- Bar that hangs a comb blade across a gel tray and holds it at a set height. Each tank has three: 15,000 a year.
- Its ends drop into open slots in the tray's two walls. The slots are 3.2 mm wide at the floor, 3.5 mm just below their flared tops and 16 mm deep. At the slot floor the walls are 100.6 mm apart inside and 106.7 mm outside.
- Nothing may stand above the slots' top.
- The blade, 99 mm wide, lies flat against one face. Two nylon M4 x 6 thumb screws clamp it, 22.5 mm either side of the middle and 7.25 mm above the slot floor. The blade takes up 1.5 or 2 mm of their length.
- Each screw is tightened by hand to 100 N mm, often.
- Wet with buffer; washed at 60 °C.

With the blade doing the fine work, this can be a plain bar, 106 x 14.5 x 3 mm, moulded in ABS.

The 3 mm thickness drops into the 3.2 mm slots with little shake. The length puts about 2.7 mm of each end on the 3 mm walls without sticking out. At 14.5 mm high the bar stays 1.5 mm below the slots' top, and the screws lie on its centre line. The clamping face is flat; the edges have 0.5° of draft towards the back.

The screws thread straight into the bar, so there are no loose nuts to lose. Pilot holes are moulded, then drilled and tapped M4 in a jig. A torque of 100 N mm gives about 100 / (0.2 x 4) = 125 N, which shears some 25 mm² of thread at 5 MPa. That is modest, but 3 mm of plastic thread is the part's weak spot under frequent use.

The model, in build123d:

```python
"""Comb carrier. Lies flat, the face that takes the blade on z = 0; y is up in use. A locked screw's 125 N shears the bar's thread at 5 MPa."""

from build123d import *

RIB_DRAFT = 0.5
CARRIER_L, CARRIER_T, CARRIER_H = 106, 3, 14.5
SCREW_Y = 22.5
SCREW_D = 4


def downward(z):
    """A sketch plane at z from which extrusions run down."""
    return Plane((0, 0, z), x_dir=(1, 0, 0), z_dir=(0, 0, -1))


hole = SCREW_D

with BuildPart() as carrier:
    with BuildSketch(downward(0)):
        RectangleRounded(CARRIER_L, CARRIER_H, 0.8)
    extrude(amount=CARRIER_T, taper=RIB_DRAFT)
    with GridLocations(2 * SCREW_Y, 0, 2, 1):
        Hole(hole / 2)

result = carrier.part
```
